- Tub of a tracked pool cleaner; carries everything and forms the suction chamber. 30,000 a year.
- Datum, mm: front axle x 0, mid-plane y 0, treads z 0.
- Each side, screws at (x, z): track frame (-10, 112), (-43, 62), (-142, 82), (-222, 56), (-306, 46), seats y 160; side frame (-22, 174), (-22, 213), (-310, 218), seats y 156.5; hood (-58, 229), (-177, 239), (-293, 239), y 156.5.
- Front panels (y, z): (±70, 152), (±100, 190), (±52, 105). Rear: (±50, 220), (±110, 214).
- Brushes: axes (17.4, 39), (-364, 38), radii 40.5 and 39.6; holders screwed underneath, y 0.
- Motor unit: x -48 and -106, y ±70, z 62.
- Basket 158 × 222, centre x -226, underside z 31, springs at y ±99, rails at x -160 and -292; inlet 36 × 160 beneath.
- Drive-shaft housings (-32, 107), 26 across. Pump deck: z 229.5 in front, 250 on the side rims; its arms cross the side walls at x -118 to -68, from z 202 up.
- Light's lead, 4 mm: through the front wall at (y, z) (-20, 211.5). Rubber plugs, 5 mm holes: skirt under the floor, x -253 and -199, y ±36 and ±108; drain flap on the rear wall, y ±20 and ±60, z 132.
- Lifted full: 250 N through the side frames. Must drain.

All the running gear, the pump and the basket take their places from this piece, so it is one injection moulding: one tool then fixes every position. PP-GF30 is stiff and stands pool water. Walls are 3 mm, with 1 degree of draft, and inside corners are rounded, except at the feet of the spring posts, where the springs sit. The roots of the hood's shelves, the step in the front rim and the closed ends of the hollows in pedestals and spring posts are still sharp as drawn; they need a radius of 0.5 mm before the tool is cut.

The floor arches over each brush 44 mm from the front axis and 43 mm from the rear one, which leaves 3.5 mm beyond the fins. Hollow spigots on the side walls, 9 mm at their tips, reach out to the frames' seats. Slides in the mould form them, together with the forked shelves for the hood's screws.

Inside, a collar rises round the inlet, and four hollow pedestals carry the motor unit. The two spring posts stop 0.3 mm short of the basket, so they carry it when a clogged filter presses it down. Nine slots in the rear wall let the water out, and four 4 mm holes in the floor drain what lies below them.

CAD program (build123d, mm):

```python
"""Chassis. The tub that carries everything: brush tunnels, intake, basket guides and drain grid."""

from functools import cache
from math import asin, atan2, cos, degrees, pi, radians, sin, tan
from build123d import *

X, Y, Z = Vector(1, 0, 0), Vector(0, 1, 0), Vector(0, 0, 1)
SIDES = (1, -1)  # left, right
WALL = 3.0
THIN = 2.5
PLAY = 0.3
DRAFT, RIB_DRAFT, SHUT_DRAFT = 1.0, 0.6, 3.5  # of walls, of ribs, and of edges where the mould's halves shut on each other
COVE, ROOT = WALL / 2, 0.8  # inside radii between walls, and at the roots of ribs and bosses
SCREW = dict(d=3.9, pilot=3.2, clear=4.4, boss=8.0, well=9.0)  # thread-forming pan heads, A4
TAB_Y, SHELF_Y, SHELVES = 156.5, 156.5, [(-58, 229), (-177, 239), (-293, 239)]  # the frames' tabs; the tub's shelves, which hood and side panels are screwed to
FLOOR_Z, RIM_Z, FRONT_RIM_Z = 16, 250, 229.5
TUB_FRONT, TUB_REAR, TUB_Y, TUB_CORNERS = 9.5, -338, 147, (14, 22)  # at the floor
TUNNEL_GAP = 5
INTAKE, INTAKE_TOP = (36, 160), 40
LEAD_AT = (-20, 211.5)  # where the light's lead passes the front wall
DRAIN_Z, DRAIN_SLOTS, DRAIN_PITCH = (90, 122), 9, 16
WEEP_X, WEEP_Y, WEEP_D = -313, (45, 130), 4  # holes at the back of the floor let out the water that lies under the drain grid
PLUG_D = 5  # holes for the rubber plugs of flaps and skirt
TRACK_TEETH, FRONT_TEETH, REAR_TEETH = 100, 42, 20
AXLE_Z, PITCH_R = 75, 70.5
TRACK_STRETCH = 4
TRACK_PITCH = 2 * pi * PITCH_R / FRONT_TEETH
REAR_R = PITCH_R * REAR_TEETH / FRONT_TEETH
REAR_Z = AXLE_Z - PITCH_R + REAR_R
RUN = 364  # between the axles, to the nearest millimetre
RUN_ANGLE = degrees(atan2(AXLE_Z - REAR_Z, RUN))
WHEELBASE = (TRACK_TEETH * TRACK_PITCH - pi * (PITCH_R + REAR_R) - 2 * radians(RUN_ANGLE) * (PITCH_R - REAR_R)) / 2 + TRACK_STRETCH
AXLE, REAR_AXLE = (0, AXLE_Z), (-WHEELBASE, REAR_Z)
SPIGOT_END = 160
SPIGOT_BOSS = 9
MODULE = 2
RING_TEETH = 60
PINION_TEETH = 15
BRUSH_TEETH = 20
PINION_ANGLE = 135
SHAFT_HOUSING_D = 26
BRUSH_Z = 39
PEDESTAL_Z = 62
ARM_X = (-118, -68)
ARM_Z = 202
BASKET_X = -226
BASKET = (79, 111)
BASKET_Z = (33.5, 214)
RAIL_X = 66
SPRING_Y = 99
SPRING_D = 14
SPRING_WIRE = 0.8
SPRING_FITTED = BASKET_Z[0] - THIN - FLOOR_Z - WALL


def slope(degrees_):
    return tan(radians(degrees_))


def polar(r, degrees_, centre=(0, 0)):
    return centre[0] + r * cos(radians(degrees_)), centre[1] + r * sin(radians(degrees_))


def side_plane(y):
    """Sketches on it are drawn in (x, z); its normal is -y."""
    return Plane((0, y, 0), x_dir=X, z_dir=-Y)


def front_plane(x):
    """Sketches on it are drawn in (y, z); its normal is +x."""
    return Plane((x, 0, 0), x_dir=Y, z_dir=X)


def level(z):
    return Plane.XY.offset(z)


def outline(corners, grow=0.0):
    """A face from corners (u, v) or (u, v, radius), with all sides moved out by grow."""
    points = [Vector(c[0], c[1]) for c in corners]
    turn = 1 if sum(a.cross(b).Z for a, b in zip(points, points[1:] + points[:1])) > 0 else -1
    ends = []
    for i, corner in enumerate(corners):
        a, b = (points[i] - points[i - 1]).normalized(), (points[(i + 1) % len(points)] - points[i]).normalized()
        out = (a + b).cross(Z) * (turn / (1 + a.dot(b)))
        point, convex = points[i] + out * grow, 1 if a.cross(b).Z * turn > 0 else -1
        r = max(corner[2] + convex * grow, 0.2) if len(corner) > 2 and corner[2] else 0
        run = r * abs(a.cross(b).Z) / (1 + a.dot(b))
        ends.append((point - a * run, point - out * (convex * r) + out.normalized() * (convex * r), point + b * run))
    edges = []
    for (start, middle, end), following in zip(ends, ends[1:] + ends[:1]):
        if (start - end).length > 1e-6:
            edges.append(Edge.make_three_point_arc(start, middle, end))
        if (following[0] - end).length > 1e-6:
            edges.append(Edge.make_line(end, following[0]))
    return Face(Wire(edges))


def rect(u0, u1, v0, v1, r=0):
    return [(u0, v0, r), (u1, v0, r), (u1, v1, r), (u0, v1, r)]


def prism(plane, face, length):
    face = face if isinstance(face, Face) else outline(face)
    return Solid.extrude(plane * face, plane.z_dir * length)


def along_x(corners, x0, x1):
    return prism(front_plane(x0), corners, x1 - x0)


def along_y(corners, y0, y1):
    return prism(side_plane(y1), corners, y1 - y0)


def along_z(corners, z0, z1):
    return prism(level(z0), corners, z1 - z0)


def tapered(plane, shape, length, draft=DRAFT, grow=0.0):
    """An extrusion that narrows by draft as it leaves the plane. shape: corners, or a function that gives the face grown by so much."""
    face = shape if callable(shape) else lambda g: outline(shape, g)
    wires = [plane.offset(s) * face(grow - abs(s) * slope(draft)).outer_wire() for s in (0, length)]
    return Solid.make_loft(wires, ruled=True)


def turned(profile, at=(0, 0, 0), axis=Z):
    """A solid of revolution from corners (radius, height)."""
    plane = Plane(at, z_dir=axis)
    return Solid.revolve(Plane(at, x_dir=plane.x_dir, z_dir=-plane.y_dir) * outline(profile), 360, Axis(at, axis))


def cone(at, axis, d, length, draft=DRAFT):
    """A round post or hole, d across at its foot, that narrows by draft."""
    return turned([(0, 0), (d / 2, 0), (d / 2 - length * slope(draft), length), (0, length)], at, axis)


def rod(at, axis, d, length):
    return cone(at, axis, d, length, 0)


def rib(plane, a, b, thickness, height, draft=RIB_DRAFT):
    """A wall from a to b that stands on the plane."""
    a, b = Vector(a), Vector(b)
    across = (b - a).normalized().cross(Z) * (thickness / 2)
    return tapered(plane, [tuple(p)[:2] for p in (a - across, b - across, b + across, a + across)], height, draft)


def pilots(fixes, start, reach, size=SCREW):
    """Pilot holes with a lead-in, down to reach under each screw's head; reach may depend on the screw's place."""
    r = size["pilot"] / 2
    ends = [reach(*at) if callable(reach) else reach for at, _ in fixes]
    return [turned([(0, start - 0.4), (r + 0.8, start - 0.4), (r, start + 0.4), (r - (end - start) * slope(RIB_DRAFT), end), (0, end)], at, way) for (at, way), end in zip(fixes, ends)]


def clearances(fixes, through, size=SCREW):
    return [rod(Vector(at) - way, way, size["clear"], through + 2) for at, way in fixes]


def inside_corners(part, where=lambda at: True):
    """The sharp inside edges of part whose middles lie where."""
    sides = {}
    for face in part.faces():
        for edge in face.edges():
            sides.setdefault(edge, []).append(face)
    turn = lambda edge, first, second: first.normal_at(edge @ 0.5).cross(second.normal_at(edge @ 0.5)).dot(edge % 0.5)
    return [edge for edge, faces in sides.items() if len(faces) == 2 and where(edge @ 0.5) and turn(edge, *faces) < -0.3]


def on_level(axis, *heights):
    """For inside_corners(): at one of these heights along the axis."""
    return lambda at: any(abs(at.dot(axis) - height) < 0.01 for height in heights)


def handed(part, side):
    return part if side > 0 else mirror(part, Plane.XZ, mode=Mode.PRIVATE)


def tub_y(z, inset=0.0):
    return TUB_Y + (z - FLOOR_Z) * slope(DRAFT) - inset


def tub_front(z, inset=0.0):
    return TUB_FRONT + (z - FLOOR_Z) * slope(DRAFT) - inset


def tub_rear(z, inset=0.0):
    return TUB_REAR - (z - FLOOR_Z) * slope(DRAFT) + inset


def tunnel_x(axle, way, z):
    """The upright wall behind the front brush (way = 1), or before the rear one."""
    return axle[0] - way * (axle[1] + TUNNEL_GAP + (axle[1] - z) * slope(DRAFT))


def tunnel(axle, way):
    top = 2 * axle[1] + TUNNEL_GAP
    return [(tunnel_x(axle, way, 0), 0), (tunnel_x(axle, way, top), top, axle[1] + TUNNEL_GAP), (axle[0] + way * 80, top + 2), (axle[0] + way * 80, 0)]


def tub_plan(grow):
    return outline([(x, y, r) for x, r, ys in ((TUB_FRONT, TUB_CORNERS[0], (-TUB_Y, TUB_Y)), (TUB_REAR, TUB_CORNERS[1], (TUB_Y, -TUB_Y))) for y in ys], grow)


@cache
def tub_form(inset):
    with BuildPart() as form:
        add(tapered(level(FLOOR_Z + inset), tub_plan, RIM_Z, -DRAFT, inset * (slope(DRAFT) - 1)))
        add([along_y(outline(tunnel(axle, way), inset), -200, 200) for axle, way in ((BRUSH_AXLE, 1), (REAR_AXLE, -1))], mode=Mode.SUBTRACT)
        fillet(form.faces().sort_by(Axis.Z)[0].edges().filter_by(Axis.X), 8 - inset)
    return form.part


BRUSH_SPAN = MODULE * (RING_TEETH - BRUSH_TEETH) / 2
BRUSH_ANGLE = -degrees(asin((AXLE_Z - BRUSH_Z) / BRUSH_SPAN))
BRUSH_AXLE = polar(BRUSH_SPAN, BRUSH_ANGLE, AXLE)
DRIVE_AXLE = polar(MODULE * (RING_TEETH - PINION_TEETH) / 2, PINION_ANGLE, AXLE)
SEAT = WALL + 0.025  # a head on a drafted wall bears with its edge first


def from_side(points, y):
    return [((x, y, z), -Y) for x, z in points]


def in_front(points):
    return [((tub_front(z, SEAT), s * y, z), X) for y, z in points for s in SIDES]


def upright(points, z, way):
    return [((x, y, z), Z * way) for x, y in points]


def paired(points):
    return [(x, s * y) for x, y in points for s in SIDES]


FRAME_FIXES = from_side([(-22, 174), (-22, 213), (-310, 218)], TAB_Y + WALL)
PLATE_FIXES = from_side([(-10, 112), (-43, 62), (-142, 82), (-222, 56), (-306, 46)], SPIGOT_END + WALL)
FRONT_FIXES, INSERT_FIXES = in_front([(70, 152), (100, 190)]), in_front([(52, 105)])
REAR_FIXES = [((tub_rear(z, SEAT), s * y, z), -X) for y, z in ((50, 220), (110, 214)) for s in SIDES]
HOLDER_FIXES = [upright([(tunnel_x(axle, way, FLOOR_Z) - way * u, 0) for u in (14, 28)], FLOOR_Z - 4, 1) for axle, way in ((BRUSH_AXLE, 1), (REAR_AXLE, -1))]
POT_FIXES = upright(paired([(-48, 70), (-106, 70)]), PEDESTAL_Z - WALL, 1)
SKIRT_PLUGS = paired([(BASKET_X + s * 27, y) for s in SIDES for y in (36, 108)])
DRAIN_PLUGS = [(y, DRAIN_Z[1] + 10) for y in (-60, -20, 20, 60)]
INTAKE_SLOT = rect(BASKET_X - INTAKE[0] / 2, BASKET_X + INTAKE[0] / 2, -INTAKE[1] / 2, INTAKE[1] / 2, 4)


def over_rim():
    """The rim is low behind the front panel, and notched for the pump duct's arms."""
    notch = [(ARM_X[1] + 2, RIM_Z), (ARM_X[1], ARM_Z, 5), (ARM_X[0], ARM_Z, 5), (ARM_X[0] - 2, RIM_Z)]
    return along_y([(60, FRONT_RIM_Z), (-14, FRONT_RIM_Z), (-22, RIM_Z), *notch, (-400, RIM_Z), (-400, 300), (60, 300)], -220, 220)


def lead_notch():
    y, z = LEAD_AT
    foot, top = z - 2.3, FRONT_RIM_Z + 1
    mouth = 2.3 + (top - foot) * slope(SHUT_DRAFT)
    return along_x([(y - 2.3, foot, 2), (y + 2.3, foot, 2), (y + mouth, top), (y - mouth, top)], TUB_FRONT - 5, TUB_FRONT + 10)


def drain_slots(x0, x1):
    return [along_x(rect(y - 5.5, y + 5.5, *DRAIN_Z, 3), x0, x1) for y in (DRAIN_PITCH * (k - (DRAIN_SLOTS - 1) / 2) for k in range(DRAIN_SLOTS))]


def tub_side_features():
    """On the left wall: bosses for the side frame, spigots for the track frame, and forked shelves for the hood."""
    posts = [cone(Vector(at) - Y * WALL, -Y, SPIGOT_BOSS, at[1] - WALL - tub_y(at[2], 1), -RIB_DRAFT) for at, _ in FRAME_FIXES + PLATE_FIXES]
    shelves = [tapered(side_plane(tub_y(z, 1)), rect(x - 8, x + 8, z - 0.07, z + WALL + 0.07), tub_y(z, 1) - SHELF_Y - 6, RIB_DRAFT) for x, z in SHELVES]
    webs = [along_x([(TUB_Y + 3, z + 1), (SHELF_Y + 5, z + 1), (TUB_Y + 3, RIM_Z - 0.5)], x + s * 6.6 - 1.1, x + s * 6.6 + 1.1) for x, z in SHELVES for s in SIDES]
    return posts + shelves + webs


def tub_side_holes():
    """In the left wall. The track frame's bearing housing centres in the large one."""
    shaft = rod((DRIVE_AXLE[0], TUB_Y - 4, DRIVE_AXLE[1]), Y, SHAFT_HOUSING_D + 0.1, 10)
    r = SCREW["clear"] / 2
    forks = [along_z(rect(x - r, x + r, SHELF_Y - r, SHELF_Y + 12, r - 0.2), z - 1, z + WALL + 1) for x, z in SHELVES]
    return [shaft, *forks, *pilots(FRAME_FIXES, WALL, 15), *pilots(PLATE_FIXES, WALL, 14.2)]


def tub_front_holes():
    return clearances(FRONT_FIXES + INSERT_FIXES, WALL)


def tub_rear_holes():
    plugs = [rod((tub_rear(z, WALL + 1), y, z), -X, PLUG_D, WALL + 2) for y, z in DRAIN_PLUGS]
    return clearances(REAR_FIXES, WALL) + plugs + drain_slots(TUB_REAR - 4, TUB_REAR + 3)


floor = FLOOR_Z + WALL
with BuildPart() as tub:
    add(tub_form(0))
    add(tub_form(WALL), mode=Mode.SUBTRACT)
    fillet(inside_corners(tub.part), COVE)
    add([over_rim(), lead_notch()], mode=Mode.SUBTRACT)
    add([handed(feature, s) for feature in tub_side_features() for s in SIDES])
    fillet(inside_corners(tub.part, lambda at: at.Z < SHELVES[0][1] - 1), ROOT)
    add([cone((x, y, floor - 1), Z, SCREW["boss"] + 0.6, 11) for (x, y, _), _ in HOLDER_FIXES[0] + HOLDER_FIXES[1]])
    # Intake collar, pedestals of the motor unit, spring posts and basket guides
    add(tapered(level(floor - 1), INTAKE_SLOT, INTAKE_TOP - floor + 1, DRAFT, WALL))
    add([cone((x, y, floor - 1), Z, 18, PEDESTAL_Z - floor + 1, 1.5) for (x, y, _), _ in POT_FIXES])
    fillet(inside_corners(tub.part, on_level(Z, floor)), COVE)
    for x, s in paired([(BASKET_X + way * RAIL_X + half * 3.3, 1) for way in SIDES for half in SIDES]):
        guide = rib(level(floor - 1), (x, s * (BASKET[1] + 3.3)), (x, s * (TUB_Y + 10)), 3.3, 64)
        lead_in = along_x([(s * 100, 56), (s * 160, 100), (s * 100, 100)], x - 5, x + 5)
        add((guide - lead_in) & tub_form(1.5))
    fillet(inside_corners(tub.part, lambda at: at.Z < 100), ROOT)
    grip, seat = SPRING_D / 2 - SPRING_WIRE + 0.1, SPRING_FITTED - PLAY  # the posts carry the basket when a clogged filter presses it down
    add([turned([(0, -1), (grip, -1), (grip, 2), (grip - 0.6, 3), (grip - 0.8, seat), (0, seat)], (BASKET_X, s * SPRING_Y, floor)) for s in SIDES])
    add(tapered(level(FLOOR_Z - 1), INTAKE_SLOT, INTAKE_TOP, DRAFT), mode=Mode.SUBTRACT)
    add([cone(at, -Z, 10.2, PEDESTAL_Z, -1.5) for at, _ in POT_FIXES], mode=Mode.SUBTRACT)
    add([cone((BASKET_X, s * SPRING_Y, floor + seat + 1), -Z, 7, seat + 1) for s in SIDES], mode=Mode.SUBTRACT)
    add([rod((x, y, FLOOR_Z - 1), Z, PLUG_D, WALL + 2) for x, y in SKIRT_PLUGS] + clearances(POT_FIXES, WALL) + pilots(HOLDER_FIXES[0] + HOLDER_FIXES[1], 4, 14.5), mode=Mode.SUBTRACT)
    add([rod((WEEP_X, s * y, FLOOR_Z - 1), Z, WEEP_D, WALL + 2) for y in WEEP_Y for s in SIDES], mode=Mode.SUBTRACT)
    add([handed(hole, s) for hole in tub_side_holes() for s in SIDES] + tub_front_holes() + tub_rear_holes(), mode=Mode.SUBTRACT)

result = tub.part
```
